Along each long side of the robot there is an untidy gap between the deck plate and the body's side wall. We need a trim that closes it and protects the edge; the same part goes on both sides, turned end for end.

Datum: x forward from the middle of the base, y outward from its centre line, z = 0 at the deck's top.

- Deck edge at y = 275.5; its top must meet the trim without a step.
- Body side wall: outer face at y = 288, top at z = -8.
- M5 threads in that wall at z = -41 and x = -255, -55, 60, 165 and 295 on the robot's right side (on the left the signs turn with the part).
- Body ends, trims included, at x = ±360. The end trims fit between the two side trims.
- A name plate begins at z = -53.

It takes bumps from benches, and hands rest on it. 200 a year.

An angle covers both the gap and the upper wall. It is laser-cut from 2 mm S235 and folded once, 720 mm long, so that it runs the full length and the end trims butt between the pair.

The top leg is 14 mm wide. It ends 0.5 mm from the deck's edge, level with its top. The side leg lies flat on the wall and is 52 mm deep: it covers the screw line at 41 mm with 11 mm of metal below, and stops 1 mm above the name plate.

Five 5.5 mm holes match the threads in the wall. Both ends stand free at the corners of the robot, so the cut edges are broken by 0.3 mm on the inside as well as the outside.

The model, in build123d:

```python
"""Side rim, as it sits on the robot's right side: x runs forward, outward is -y, and z = 0 is the floor, 500 below the deck's top."""

from build123d import *

BODY_X = 360
BODY_Y = 290
DECK_TOP = 500
RIM_DEPTH = 52
RIM_LIP = 14
PANEL = 2
EDGE_BREAK = 0.3  # on the cut edges of the outer sheets
RIM_SCREWS_X = (-255, -55, 60, 165, 295)
RIM_SCREW_Z = 459
CLEARANCE = {3: 3.4, 4: 4.5, 5: 5.5, 6: 6.6, 8: 9}
SIDES = (-1, 1)


def seat(at, out=(0, 0, 1), across=None):
    """A place whose z points out of the work: a screw's head bears there, and its hole runs along -z."""
    return Plane(origin=at, x_dir=across or ((0, 1, 0) if out[0] else (1, 0, 0)), z_dir=out).location


def outline(points, plane=Plane.XY):
    """A closed sketch through (u, v) or (u, v, corner radius)."""
    points = list(points)
    if sum(a[0] * b[1] - b[0] * a[1] for a, b in zip(points, points[1:] + points[:1])) < 0:
        points.reverse()
    with BuildSketch(plane) as sketch:
        Polygon(*[p[:2] for p in points], align=None)
        for u, v, radius in (p for p in points if len(p) == 3):
            fillet(sketch.vertices().sort_by_distance((u, v, 0))[0], radius)
    return sketch.sketch


def half_section(points):
    """The (radius, z) section of a turned shape."""
    return outline(points, Plane.XZ)


def folded_section(points, thickness, plane):
    """The section of folded sheet that lies to the left of its outer line; the inner bend radius is the thickness."""
    normals = [(Vector(b) - Vector(a)).normalized().rotate(Axis.Z, 90) for a, b in zip(points, points[1:])]
    outer, inner = [], []
    for k, point in enumerate(points):
        before, after = normals[max(k - 1, 0)], normals[min(k, len(normals) - 1)]
        shifted = Vector(point) + (before + after) * (thickness / (1 + before.dot(after)))
        bend = 0 < k < len(normals)
        outer.append((*point, 2 * thickness) if bend else point)
        inner.append((shifted.X, shifted.Y, thickness) if bend else (shifted.X, shifted.Y))
    return outline(outer + inner[::-1], plane)


def break_edges(sheet, outward, size):
    """Chamfers the cut edges of the side of a sheet that faces outward, on round its folds. Small holes lie under heads and flanges, and stay square."""
    if not size:
        return
    skin = [sheet.faces().filter_by(lambda face: face.normal_at().dot(Vector(outward)) > 0.999).sort_by(SortBy.AREA)[-1]]
    for face in skin:
        for edge in face.outer_wire().edges():
            beyond = next(other for other in sheet.faces() if other != face and edge in other.edges())
            if beyond not in skin and beyond.normal_at(edge @ 0.5).dot(face.normal_at(edge @ 0.5)) > 0.999:
                skin.append(beyond)
    edges = [edge for face in skin for edge in face.edges() if not edge.is_closed or edge.radius > 20]
    chamfer([edge for edge in edges if edges.count(edge) == 1], size)


def form_tool(points):
    with BuildPart() as tool:
        revolve(half_section(points), Axis.Z)
    return tool.part


def cut_form(seats, points):
    tool = form_tool(points)
    with Locations(*seats):
        add(tool, mode=Mode.SUBTRACT)


def drill(seats, diameter, depth, above=0):
    cut_form(seats, [(0, above), (diameter / 2, above), (diameter / 2, -depth), (0, -depth)])


SIDE_RIM_SEATS = [seat((x, -BODY_Y, RIM_SCREW_Z), (0, -1, 0)) for x in RIM_SCREWS_X]
edge_break = EDGE_BREAK

with BuildPart() as rim:
    extrude(folded_section([(RIM_LIP - BODY_Y, DECK_TOP), (-BODY_Y, DECK_TOP), (-BODY_Y, DECK_TOP - RIM_DEPTH)], PANEL, Plane.YZ), BODY_X, both=True)
    drill(SIDE_RIM_SEATS, CLEARANCE[5], PANEL)
    for sy in SIDES:  # both sides, as its ends stand free at the corners
        break_edges(rim, (0, sy, 0), edge_break)

result = rim.part
```
